This plate closes the top of a quadcopter's body and carries a 3 kg canister. Positions are x, y in mm from the middle of the rotor pattern, with y toward the tail.

- Rotors at (±215, ±175) each lift up to 30 N. A matching lower plate lies 28 mm below.
- Arm clamps have M3 threads at (±89.1, −129.2), (±79.7, −125.8), (±90.3, 103) and (±81.6, 98).
- Posts have M3 threads at (±53, −142), (±45, −89), (±47, 63) and (±21.5, 150.5).
- The canister's saddle, 46 × 100, is centred at (0, −11), with M2.5 threads at (±20, −50) and (±20, 28). A 30 × 65 computer hangs from it into the body.
- Side walls have their outer faces at x = ±36.2 along the waist, and screw points at (±33, −27) and (±33, 7).
- A rear cover lies over (±81.6, 98) and (±47, 63). An antenna base lies over (±21.5, 113.5) and the last posts; its cables drop near (0, 128).
- Two modules at (±54, 94) have plugs underneath, within 11 × 13.
- Cooling air enters near y = −113.
- The camera's guard, 66.4 wide, stands ahead of the plate from y = −143.2 forward, and rises level with its top.
- 5,000 a year, at low cost.

Everything here is a flat outline with holes, so I rout it from 2.5 mm phenolic laminate. Carbon would be stiffer but dearer.

The waist is 74 mm wide, 0.8 mm past the walls on each side. A 33 × 90 mm opening lets the computer through with 1.5 mm at each side and room for its plug at the end. That leaves two strips of 20.5 mm. With two rotors at their peak, the plates carry 60 × 175 / 28 = 375 N as a pair of flanges. Across the strips, less the countersinks, that is under 5 MPa.

Screws in the open are countersunk. Those that also hold the rear cover or antenna base pass through plain 3.4 mm holes, because their heads sit on those parts. A 38 × 18 mm window passes the antenna cables, and two 18 mm square ones clear the modules' plugs. Seven 2.9 mm holes in a row let air in.

CAD program (build123d, mm):

```python
"""Top plate."""

from build123d import *

M3_CLEAR = 3.4
M3_SINK = 6.8
M25_CLEAR = 2.9
M25_SINK = 4.8
MOULD_PLAY = 0.2
MOTOR_X, MOTOR_Y, ARM_Z = 215, 175, 116
FRONT, REAR = -1, 1
SWEEP = {FRONT: 20, REAR: 30}
ROOT = {FRONT: 130, REAR: 140}  # motor axis to the root clamp's face
CORNERS = {"front left": (1, FRONT), "front right": (-1, FRONT), "rear right": (-1, REAR), "rear left": (1, REAR)}
PLATE_T = 2.5
PLATE_R = 3
NOSE_Y, WAIST_X = -143, 37
TAIL_X, TAIL_Y = 27, 156
NOSE_EDGE = [(38, NOSE_Y), (54, -148)]
WAIST_EDGE = [(45, -82), (WAIST_X, -68), (WAIST_X, 36), (45, 54), (56, 63)]
TAIL_EDGE = [(62, 117), (34, 117), (TAIL_X, 124), (TAIL_X, TAIL_Y)]
WALL_T = 1.7
WALL_SCREWS = [(33, -27), (33, 7)]
VENTS, VENT_PITCH, VENT_Y = 7, 4.7, -113
NOSE_POST, FRONT_POST, REAR_POST, TAIL_POST = (53, -142), (45, -89), (47, 63), (21.5, 150.5)
HATCH = (33, 90)
COAX_WINDOW, COAX_WINDOW_Y = (38, 18), 128
SOCKET_WINDOW = (18, 18)
CLAMP_L = 18
CLAMP_W = 28
SKIRT_Y = CLAMP_W / 2 + MOULD_PLAY + WALL_T  # the walls run on over the clamp's sides
CLAMP_PITCH = (10, 21.5)
SADDLE_Y = -11
SADDLE_SCREWS = (40, 78)
BLOCK_AT = (54, 94)
BASE_SCREW = (21.5, 113.5)


def both(*points):
    """Each point on the left and on the right."""
    return [(side * p[0], *p[1:]) for p in points for side in (1, -1)]


def grid(w, l, y=0):
    return both((w / 2, y - l / 2), (w / 2, y + l / 2))


def closed(half):
    """A symmetric outline from its left half."""
    return [*half, *[(-x, y) for x, y in reversed(half)]]


def arm_place(side, end):
    heading = end * SWEEP[end] if side > 0 else 180 - end * SWEEP[end]
    return Pos(side * MOTOR_X, end * MOTOR_Y, ARM_Z) * Rot(0, 0, heading)


def clamp_place(side, end):
    return arm_place(side, end) * Pos(-ROOT[end] - CLAMP_L / 2, 0, 0)


def spot(place, x=0, y=0, z=0):
    return tuple((place * Pos(x, y, z)).position)


def clamp_spots(points, ends=(FRONT, REAR)):
    return [spot(clamp_place(*c), *p)[:2] for c in CORNERS.values() if c[1] in ends for p in points]


INNER, OUTER = (-CLAMP_PITCH[0] / 2, 0), (CLAMP_PITCH[0] / 2, 0)
TOP_SINKS = [*clamp_spots([INNER, OUTER], [FRONT]), *clamp_spots([OUTER], [REAR]), *both(NOSE_POST, FRONT_POST)]
DECK_SCREWS = [*clamp_spots([INNER], [REAR]), *both(REAR_POST)]
TOP_HOLES = [*DECK_SCREWS, *both(BASE_SCREW, TAIL_POST)]
TOP_SMALL_HOLES = [*grid(*SADDLE_SCREWS, SADDLE_Y), *[((k - (VENTS - 1) / 2) * VENT_PITCH, VENT_Y) for k in range(VENTS)]]


def plate_outline(waist):
    def corner(end, x, y):
        return spot(clamp_place(1, end), x * (CLAMP_L / 2 + 1), y * SKIRT_Y)[:2]

    with BuildSketch() as outline:
        Polygon(*closed([*NOSE_EDGE, corner(FRONT, -1, -1), corner(FRONT, 1, -1), corner(FRONT, 1, 1), *waist,
                         corner(REAR, 1, -1), corner(REAR, 1, 1), *TAIL_EDGE[1:]]), align=None)
        fillet(outline.vertices(), PLATE_R)
    return outline.sketch


def top_windows():
    with BuildSketch() as windows:
        with Locations((0, SADDLE_Y)):
            RectangleRounded(*HATCH, PLATE_R)
        with Locations((0, COAX_WINDOW_Y)):
            RectangleRounded(*COAX_WINDOW, PLATE_R)
        with Locations(*both(BLOCK_AT)):
            RectangleRounded(*SOCKET_WINDOW, PLATE_R)
    return windows.sketch


with BuildPart() as plate:
    extrude(plate_outline(WAIST_EDGE), PLATE_T)
    extrude(top_windows(), PLATE_T, mode=Mode.SUBTRACT)
    with Locations(*TOP_HOLES):
        Hole(M3_CLEAR / 2)
    with Locations(*TOP_SMALL_HOLES):
        Hole(M25_CLEAR / 2)
    with Locations(*[(*p, PLATE_T) for p in both(*WALL_SCREWS)]):
        CounterSinkHole(M25_CLEAR / 2, M25_SINK / 2, counter_sink_angle=90)
    with Locations(*[(*p, PLATE_T) for p in TOP_SINKS]):
        CounterSinkHole(M3_CLEAR / 2, M3_SINK / 2, counter_sink_angle=90)

result = plate.part
```
